A robot's forearm is open on both flanks: one holds the wrist's belt drive, the other a circuit board and cables. Both openings need covers, 800 a year in all for 400 robots.

Datum: the wrist axis; "back" is toward the elbow. Both flanks have the same pattern, symmetrical about the forearm's middle line.
- Faced rim: 57 mm radius round the axis, widening to 118 mm at its end, 250 mm back.
- M4 threads: 242 mm back, ±50 mm; 85 mm back, ±50 mm; 50 mm ahead, on the middle line.
- Belt side: a reducer flange of 90 mm diameter, 8.5 mm thick, on the axis; one pulley on the axis, up to 25.5 mm out of the rim's plane, and one 167 mm back, up to 22 mm.
- Other side: nothing above 20 mm.
- Two M4 cable fixings outside, 145 mm back, ±40 mm, closed to oil.
- IP40; knocks inside a lathe.

Because the hole pattern is symmetrical, one shape can serve both flanks. That halves the patterns and spares, so I size it for the fuller side, the belt.

The hood is 31 mm high with a 4 mm wall, 27 mm inside, and clears the front pulley by 1.5 mm and the rear one by 5 mm. It is a sand casting in A356, with draft on its sides, faced on the joint for gasket.

A rim 7 mm high carries the hood. At the rear the hood slopes down to this rim, where two short M4 screws hold it, with their heads 4 mm above the joint. The other three screws go through bosses in the hood, with their heads 22 mm above the joint.

The front screw is only 50 mm from the axis and the reducer's flange has a 45 mm radius. The boss there is cut back to a 46 mm radius, so it clears the flange.

The cable threads are blind, 5 mm deep, in small raised pads.

The part in CadQuery (millimetres):

```python
"""Forearm cover, in the forearm's frame: the wrist axis runs along y at x = 0, z = 690, and z points ahead, away from the elbow.
The rim's plane is y = -58, and the cover stands out from it toward -y."""

import math
import cadquery as cq

FOREARM = 690
DRAFT = math.tan(math.radians(1.5))
BOSS_TAPER = math.degrees(math.atan(1.3 * DRAFT))
STOCK = 2.5  # left on cast faces that are machined
PITCH = {4: 0.7}
TAP_DRILL = {4: 3.3}
CLEAR = {4: 4.5}
SINK = {4: 8}


def grid(first, second):
    return [(a, b) for a in first for b in second]


def both(value, about=0):
    return (about - value, about + value)


def inset(outline, by):
    return [(a, b, r - by) for a, b, r in outline]


def arcs(outline):
    """An outline is a row of circles (a, b, radius) with a string drawn round them.
    This gives the start, middle and end of the string's arc on each circle."""
    def normal(c0, c1):
        return math.atan2(c1[1] - c0[1], c1[0] - c0[0]) - math.acos((c0[2] - c1[2]) / math.dist(c0[:2], c1[:2]))
    for before, (a, b, r), after in zip(outline[-1:] + outline[:-1], outline, outline[1:] + outline[:1]):
        start, end = normal(before, (a, b, r)), normal((a, b, r), after)
        sweep = (end - start) % math.tau
        yield [(a + r * math.cos(start + f * sweep), b + r * math.sin(start + f * sweep)) for f in (0, 0.5, 1)]


def plane_at(y):
    """A workplane with x and z as its axes, that looks toward -y."""
    return cq.Workplane("XZ", origin=(0, y, 0))


def loop(work, outline):
    spans = list(arcs(outline))
    work = work.moveTo(*spans[0][0]).threePointArc(*spans[0][1:])
    for start, middle, end in spans[1:]:
        work = work.lineTo(*start).threePointArc(middle, end)
    return work.close()


def tapered(outline, start, end, edge):
    """A body between two (level, inset) stations; edge is the fillet radius at its end."""
    (low, low_inset), (top, top_inset) = start, end
    body = loop(plane_at(low), inset(outline, low_inset)).workplane(offset=low - top)
    return loop(body, inset(outline, top_inset)).loft(ruled=True).faces("<Y").edges().fillet(edge)


def bosses(start, end, places, radius):
    return plane_at(start).pushPoints(places).circle(radius).extrude(start - end, taper=-BOSS_TAPER)


J5_OD, J5_FLANGE = 90, 8.5
COVER_WALL = 4
PAD_THREAD, PAD_BOSS = 5, 11  # the cable pads' holes are blind, with a boss behind each

FORE_SIDE = 58
J5_AT = (0, FOREARM)
FORE_PROFILE = [(-51, 448, 8), (51, 448, 8), (*J5_AT, 57)]
FORE_HOOD = [(-47, 467, 11), (47, 467, 11), (*J5_AT, 56.5)]
FORE_FLANGE_SCREWS, FORE_HOOD_SCREWS = grid(both(50), [448]), grid(both(50), [605]) + [(0, FOREARM + 50)]
J5_FLANGE_Y = -FORE_SIDE - J5_FLANGE
FORE_COVER_H, FORE_FLANGE_GRIP, FORE_HOOD_GRIP = 31, 4, 22
FORE_PADS = grid(both(40), [545])

low, top = STOCK - FORE_SIDE, -FORE_SIDE - FORE_COVER_H
pad_top = top - 2

# The outside of the casting
slope = (
    cq.Workplane("YZ")
    .polyline([(-FORE_SIDE - 4, 454), (pad_top, 472), (pad_top, 440), (-FORE_SIDE - 4, 440)])
    .close()
    .extrude(300, both=True)
)
rim = tapered(FORE_PROFILE, (low, -0.1), (-FORE_SIDE - 7, 0.2), 2)
pads = (
    plane_at(top + 1)
    .pushPoints(FORE_PADS)
    .circle(5.3)
    .extrude(3, taper=math.degrees(math.atan(0.1)))
    .faces("<Y")
    .edges()
    .fillet(1.5)
)
outside = (
    tapered(FORE_HOOD, (low, -DRAFT * STOCK), (top, DRAFT * FORE_COVER_H), 5)
    .cut(slope)
    .union(rim)
    .union(pads)
)

# The hollow, with a boss for each screw
flange_start, flange_end = low + 1, J5_FLANGE_Y - 5
flange_room = (
    plane_at(flange_start)
    .pushPoints([J5_AT])
    .circle(J5_OD / 2 + 1.4)
    .extrude(flange_start - flange_end, taper=math.degrees(math.atan(0.4 / (flange_start - flange_end))))
)
hollow = (
    tapered(
        FORE_HOOD,
        (low + 1, COVER_WALL - 0.2),
        (top + COVER_WALL, COVER_WALL + 1.3 * DRAFT * FORE_COVER_H),
        2,
    )
    .cut(bosses(low + 2, top, FORE_HOOD_SCREWS, 6))
    .union(flange_room)  # the tip's boss gives way to the reducer's flange
    .cut(slope.translate((0, 2, 3.5)))
    .cut(bosses(pad_top + PAD_BOSS, pad_top, FORE_PADS, 4.5))
)

# The rim's face
facing = loop(plane_at(-FORE_SIDE + 5), inset(FORE_PROFILE, -6)).extrude(5)
casting = outside.cut(hollow).cut(facing)

# Counterbored clearance holes, and the cable pads' threads
result = (
    casting
    .copyWorkplane(plane_at(-FORE_SIDE - FORE_FLANGE_GRIP - 6))
    .pushPoints(FORE_FLANGE_SCREWS)
    .cboreHole(CLEAR[4], SINK[4], 6, FORE_FLANGE_GRIP + 6)
    .copyWorkplane(plane_at(-FORE_SIDE - FORE_HOOD_GRIP - 10))
    .pushPoints(FORE_HOOD_SCREWS)
    .cboreHole(CLEAR[4], SINK[4], 10, FORE_HOOD_GRIP + 10)
    .copyWorkplane(plane_at(pad_top))
    .pushPoints(FORE_PADS)
    .hole(4, PAD_THREAD)
    .copyWorkplane(plane_at(pad_top))
    .pushPoints(FORE_PADS)
    .hole(TAP_DRILL[4], PAD_THREAD + 4 * PITCH[4])
)
```
